The job is to carry 63 N m at up to 740 rpm from one planetary carrier to the five planets of the next stage.

Measure from the rear face of the driving carrier. That carrier is a hard disc 6 mm thick. Its hole is broached with 27 gaps for module 0.7 teeth, 20° pressure angle, shift -0.3, between 17.6 and 19.2 mm diameter. The next carrier starts at 7 mm with a 20.6 mm hole, which ends on a flat floor at 32.9 mm. This floor turns more slowly than our part. The planets, 18 teeth with shift +0.3, lie from 12.2 to 32.2 mm, with their axes 15.75 mm from the centre.

No bearing supports the part, and it should find its own centre between the planets. Endways it must stay put with slight play. Grease lubricated, 200 a year.

One set of teeth can do both jobs. The sun's 27 teeth run the whole length, and their rear end sits in the broached disc as a coupling. There is no neck to weaken it, and the hob runs out freely at both ends. The slight play in the coupling lets the sun settle between its five planets.

- **Rear 6 mm:** tips turned down to 19 mm, to enter the 19.2 mm gaps. Tooth pressure there is about 6,900 N / (27 x 6 x 0.7 mm²) = 61 MPa.
- **Working teeth:** 19.88 mm over the tips for 26.5 mm, covering the planets completely. The step at their rear cannot enter the disc, so it stops rearward travel.
- **Front pip:** 6 mm across and 0.3 mm high. It rubs on the slower floor at a small radius. The total of 32.8 mm leaves 0.1 mm of play.

The material is 16MnCr5, turned, hobbed and carburised for the flanks.

CAD program (CadQuery, mm):

```python
"""Third sun."""

import math
import cadquery as cq

EDGE = 0.3
NECK_R = 1  # how far the tooth gaps are cut past each end
PLATE_T, PLATE_BOSS_T, COLLAR_T = 9, 4, 2
GUARD_GAP = 30
FLANGE_T = 6
COVER_T = 21
CASE_L = 74
RING_L = 78
PLATE_X = -PLATE_T - PLATE_BOSS_T
FLANGE_X = PLATE_X - COLLAR_T - GUARD_GAP - FLANGE_T
COVER_X = FLANGE_X - COVER_T
CASE_X = COVER_X - CASE_L
RING_X = CASE_X - RING_L
MODULE, TEETH, SHIFT, BACKLASH = 0.7, 27, -0.3, 0.04  # module 0.7 is what the reducer's housing, a barrel 52 mm across, holds; 1290 MPa on this sun's flanks at full torque
ANGLE, ADDENDUM, DEDENDUM = 20, 1, 1.25
TIP_D = round(MODULE * (TEETH + 2 * ADDENDUM + 2 * SHIFT), 2)


def polar(radius, degrees):
    return radius * math.cos(math.radians(degrees)), radius * math.sin(math.radians(degrees))


NARROW_CAGE, CAGE = (5, 8, 8), (5, 8, 10)
RING_SPIGOT_L, RING_SEAT_L = 3, 9
FLOAT = 0.1
WASHER_T = 0.8
SHIM = (5.1, 10, 0.5)
FACE = {"First": NARROW_CAGE[2], "Second": CAGE[2], "Third": 2 * CAGE[2]}
CHEEK_T = 6
REAR_CHEEK_T = 4.5
CARRIER_HUB = (28.4, 1, 0.1)
WINDOW_L = FACE["Third"] + 2 * SHIM[2] + 4 * FLOAT
CAGE_L = REAR_CHEEK_T + WINDOW_L + CHEEK_T
REAR_WASHER_X = RING_X + RING_SPIGOT_L
FIRST_PLANET_X = REAR_WASHER_X + WASHER_T + FLOAT
FIRST_CARRIER_X = FIRST_PLANET_X + FACE["First"] + FLOAT
SECOND_PLANET_X = FIRST_CARRIER_X + CHEEK_T + WASHER_T + 2 * FLOAT
SECOND_CARRIER_X = SECOND_PLANET_X + FACE["Second"] + FLOAT
THIRD_CARRIER_X = CASE_X - RING_SEAT_L - CARRIER_HUB[1] - CAGE_L
SUN_PLUG, SUN_PIP = (19, CHEEK_T), (6, 0.3)
ROOM = THIRD_CARRIER_X + REAR_CHEEK_T + WINDOW_L - SECOND_CARRIER_X
SUN_L = round(ROOM - CHEEK_T - SUN_PIP[1] - FLOAT, 1)
SUN_EDGE = 0.2


def half_tooth(r):
    """Half the angle, in degrees, that an involute tooth takes up at radius r."""
    alpha = math.radians(ANGLE)
    roll = math.acos(min(1, MODULE * TEETH / 2 * math.cos(alpha) / r))
    at_pitch = (math.pi / 2 + 2 * SHIFT * math.tan(alpha) - BACKLASH / MODULE) / TEETH
    return math.degrees(at_pitch + math.tan(alpha) - alpha - math.tan(roll) + roll)


def tooth_gaps(z, face):
    """The gaps that the hob cuts; a tooth stands on +x. They run on past both ends of the teeth, by NECK_R."""
    root, top = TIP_D / 2 - (ADDENDUM + DEDENDUM) * MODULE, TIP_D / 2 + 0.1 * MODULE
    base = MODULE * TEETH / 2 * math.cos(math.radians(ANGLE))
    pitch = 360 / TEETH
    radii = [base + (top - base) * (k / 5) ** 1.5 for k in range(6)]
    left = [polar(r, half_tooth(r)) for r in radii]
    right = [polar(r, pitch - half_tooth(r)) for r in radii]
    foot = [polar(root, a) for a in (half_tooth(root), pitch / 2, pitch - half_tooth(root))]
    gap = (
        cq.Workplane("XY", origin=(0, 0, z - NECK_R))
        .moveTo(*foot[0])
        .lineTo(*left[0])
        .spline(left[1:], includeCurrent=True)
        .lineTo(*polar(top + MODULE, pitch / 2))
        .lineTo(*right[-1])
        .spline(right[-2::-1], includeCurrent=True)
        .lineTo(*foot[2])
        .threePointArc(foot[1], foot[0])
        .close()
        .extrude(face + 2 * NECK_R)
        .val()
    )
    return cq.Workplane("XY").polarArray(0, 0, 360, TEETH).eachpoint(lambda loc: gap.moved(loc))


plug_r, tip_r, pip_r = SUN_PLUG[0] / 2, TIP_D / 2, SUN_PIP[0] / 2
shoulder = SUN_PLUG[1]
end = shoulder + SUN_L
length = end + SUN_PIP[1]

sun = (
    cq.Workplane("XZ")
    .polyline([
        (0, 0),
        (plug_r - EDGE, 0),
        (plug_r, EDGE),
        (plug_r, shoulder),
        (tip_r - SUN_EDGE, shoulder),
        (tip_r, shoulder + SUN_EDGE),
        (tip_r, end - SUN_EDGE),
        (tip_r - SUN_EDGE, end),
        (pip_r, end),
        (pip_r, length),
        (0, length),
    ])
    .close()
    .revolve(360, (0, 0), (0, 1))
    .cut(tooth_gaps(0, length))
)

result = sun
```
